- The outer part of a hood over a slide on a robot's deck. It must come off sideways with the wall above in place.
- Datum: the slide's middle and the deck's top; x outward, y along the slide, to the right as one faces outward.
- The hood's inner part ends at x = 113.
- The slide plate ends at y = ±688, with M5 threads at x = 140, 38 mm below the deck.
- Inside, a plate moves along y, out to x = 168 and 33 mm high. Two screw heads on it, at x = 134.5, stand 38 mm high and reach y = 487.
- Wall underside: 58 mm up.
- Wall supports, 96 mm wide about x = 113.5, sweep y = -437 to 333. Cables at x = 155, 13 mm thick, sweep to y = 407.
- The slide travels 100 mm inward, so the deck's opening ends at x = 183 to 283. Close it; no gap for a finger.
- The deck's rim is at x = 291, and screw heads stand 2.75 mm above the deck at x = 271. The opening falls back beyond y = ±590, by 31 mm at ±686, and ends at y = ±693. The deck slides off outward.
- A bellows fastens at the +y end with M5, at x = 150, 25 mm up. Its moving end is screwed to the wall and reaches down to 43 mm above the deck.
- 60 a year.

The hood has to cover a moving slide and a changing opening, so it is bent from one 2 mm DC01 sheet: a narrow top, a side and a wide apron.

The top stands 41 mm above the deck. It clears the moving plate by 6 mm inside, but the screw heads on that plate by only 1 mm. It leaves 17 mm under the wall, enough to lift the part and draw it out sideways once the deck and the bellows are off. They must come off first: the deck hides the flaps' screws, the flaps hang 46 mm below its top, and the bellows' moving end leaves only 2 mm for a lift. Its edge at x = 114 lies under the wall, where the seam is hidden.

A notch 856 mm long, open to the seam, lets supports and cables pass over the whole travel. The apron runs 3.5 mm above the deck, 0.75 mm above its screw heads, and reaches x = 285, which still laps the opening by 2 mm at the inner end of travel. Its corners are cut back with the opening's.

The opening ends at y = ±693. A side and an apron that stop with the top's flat, at y = ±686, would leave a slot 7 mm wide and 71 mm long open at each end at the inner end of travel, where the moving flap can trap a fingertip. So below the top's bend the side and the apron, with the cuts at its corners, run on to y = ±690, which leaves 3 mm, too narrow for a finger.

At each end a flap reaches down to one M5 screw. The +y end also has a 6.4 mm hole for a clinch nut that holds the bellows. Outer edges are broken before powder coating.

The model, in build123d:

```python
"""Front hood side.

The origin is the slide's middle at floor level, so the deck's top is at z = 520. The part is built toward +x and mirrored at the end, so outward is -x.
"""

from build123d import *

SHEET = 2
SLAB = 20
GRINDING = 0.5  # comes off the thickness of a plate that carries rails
GAP = 1  # half a seam between covers
DECK_Z = 520
SLIDE_X, HOOD_X, HOOD_Y, HOOD_Z = 694, 181, 690, 561
APRON_IN, APRON_OUT, FLAP_Z, FLAP_END = 284, 285, 474, 150  # the aprons close the deck as the hood moves
APRON_Z = DECK_Z + 3.5  # close over the deck, so that the apron's edge can't catch a finger
APRON_CORNER = [(APRON_OUT, 590), (APRON_OUT - 7, 655), (APRON_OUT - 31, HOOD_Y - SHEET)]  # follows the corner of the deck's opening
WALL_THICKNESS = 135
WALL_X, WALL_Y, WALL_Z = SLIDE_X + HOOD_X - WALL_THICKNESS / 2, -172, 578
HOOD_SEAM = WALL_X - SLIDE_X  # under the wall, so that the hood comes off with the wall in place
BELLOWS_SCREW_X, BELLOWS_SCREW_Z = 150, 545
Y_TRAVEL = 340
Y_BACK = 10
NECK = (96, 100, 25)
NECKS = (-205, 125)
SLIDE_PLATE = SLAB - GRINDING
GUIDE_HEIGHT = 42
Y_PLATE_Z = WALL_Z - NECK[2] - SLIDE_PLATE
X_PLATE_Z = Y_PLATE_Z - GUIDE_HEIGHT - SLIDE_PLATE
FLAP_SCREW_X = (80, 140)
FEED_Y = (224, 242)
CLEAR = {3: 3.4, 4: 4.5, 5: 5.5, 6: 6.6, 8: 9, 10: 11, 12: 13.5, 16: 17.5}
UP = (0, 0, 1)
EAST = (1, 0, 0)
NORTH = (0, 1, 0)
CUT, BOTH, CENTRE = Mode.SUBTRACT, (1, -1), [(0, 0)]


def both_ends(points):
    return [(end * x, y) for x, y in points for end in BOTH]


def facing(origin, normal):
    """A plane whose x is level and whose y points up; x is east if the plane itself is level."""
    across = Vector(UP).cross(Vector(normal))
    return Plane(origin=origin, x_dir=across if across.length > 1e-6 else EAST, z_dir=normal)


def inset(path, distance):
    """An open path moved to its left."""
    normals = [Vector(a[1] - b[1], b[0] - a[0]).normalized() for a, b in zip(path, path[1:])]
    shifts = [(m + n) * (distance / (1 + m.dot(n))) for m, n in zip(normals[:1] + normals, normals + normals[-1:])]
    return [(p[0] + s.X, p[1] + s.Y) for p, s in zip(path, shifts)]


def bent(path, radius, left=0, right=0):
    """The path with a radius on each corner, and so much more where it turns left or right."""
    turns = [(b[0] - a[0]) * (c[1] - b[1]) - (b[1] - a[1]) * (c[0] - b[0]) for a, b, c in zip(path, path[1:], path[2:])]
    return [path[0], *[(*p, radius + (left if turn > 0 else right)) for p, turn in zip(path[1:], turns)], path[-1]]


def contour(points, mode=Mode.ADD):
    """A polygon in the open sketch; a third number rounds that corner."""
    face = Face(Wire.make_polygon([Vector(*p[:2]) for p in points]))
    for radius in sorted({p[2] for p in points if len(p) > 2}):
        spots = [Vector(*p[:2]) for p in points if p[2:] == (radius,)]
        face = face.fillet_2d(radius, [v for v in face.vertices() if any((Vector(v) - s).length < 1e-4 for s in spots)])
    add(face, mode=mode)


def strip(path, thickness, radius=None):
    """The section of bent sheet, left of the path; the inner radius is one thickness unless it is given."""
    radius = radius or thickness
    contour(bent(path, radius, left=thickness) + bent(inset(path, thickness), radius, right=thickness)[::-1])


def oblong(x, y, radius=0, mode=Mode.ADD):
    with Locations((sum(x) / 2, sum(y) / 2)):
        size = abs(x[1] - x[0]), abs(y[1] - y[0])
        RectangleRounded(*size, radius, mode=mode) if radius else Rectangle(*size, mode=mode)


def span(size, middle=0):
    return middle - size / 2, middle + size / 2


def block(x, y, z, mode=Mode.ADD):
    with Locations((sum(x) / 2, sum(y) / 2, sum(z) / 2)):
        Box(abs(x[1] - x[0]), abs(y[1] - y[0]), abs(z[1] - z[0]), mode=mode)


def rod(d, z, at=CENTRE, plane=Plane.XY, mode=Mode.ADD):
    with Locations(*[plane.location * Pos(x, y, sum(z) / 2) for x, y in at]):
        Cylinder(d / 2, abs(z[1] - z[0]), mode=mode)


def prism(points, z, plane=Plane.XY, mode=Mode.ADD):
    with BuildSketch(plane.offset(z[0])) as section:
        contour(points)
    extrude(section.sketch, amount=z[1] - z[0], dir=plane.z_dir, mode=mode)


def drill(d, depth, at, plane):
    rod(d, (-depth, 0), at, plane, CUT)


FLAP_SCREWS = both_ends([(x, X_PLATE_Z + SLIDE_PLATE / 2) for x in FLAP_SCREW_X])
side = 1
mirrored = True

x, y, z = HOOD_X - SHEET, HOOD_Y - SHEET, HOOD_Z - SHEET
slot = (WALL_Y + NECKS[0] - NECK[1] / 2 - Y_BACK - 4, WALL_Y + FEED_Y[1] + Y_TRAVEL + 5)
with BuildPart() as part:
    with BuildSketch(Plane.XZ):
        strip([(-APRON_IN, APRON_Z), (-x, APRON_Z), (-x, z), (x, z), (x, APRON_Z), (APRON_OUT, APRON_Z)], SHEET)
    extrude(amount=y - SHEET, both=True)
    with BuildSketch(Plane.XZ):  # below the top's bend, the side and the apron run on to close the ends of the deck's opening
        strip([(x, z - SHEET), (x, APRON_Z), (APRON_OUT, APRON_Z)], SHEET)
    extrude(amount=HOOD_Y, both=True)
    with BuildSketch(Plane.YZ):
        strip([(-y, FLAP_Z), (-y, z), (y, z), (y, FLAP_Z)], SHEET)
    extrude(amount=x - SHEET, both=True)
    block((FLAP_END, x), span(2 * HOOD_Y), (FLAP_Z, APRON_Z), CUT)
    for end in BOTH:
        prism([(u, end * v) for u, v in [*APRON_CORNER, (APRON_CORNER[-1][0], HOOD_Y), (APRON_OUT, HOOD_Y)]], (APRON_Z, APRON_Z + SHEET), mode=CUT)
        drill(CLEAR[5], 4, FLAP_SCREWS, facing((0, end * HOOD_Y, 0), (0, end, 0)))
    drill(6.4, 4, both_ends([(BELLOWS_SCREW_X, BELLOWS_SCREW_Z)]), facing((0, HOOD_Y, 0), NORTH))  # for M5 clinch nuts
    with BuildSketch(Plane.XY.offset(z)):
        oblong(span(NECK[0] + 6, HOOD_SEAM), slot, 5)
    extrude(amount=SHEET, mode=CUT)
    block((HOOD_SEAM + side * GAP / 2, -side * 2 * HOOD_X), span(2 * HOOD_Y), (FLAP_Z, HOOD_Z), CUT)
    if mirrored:
        mirror(about=Plane.YZ, mode=Mode.REPLACE)

result = part.part
```
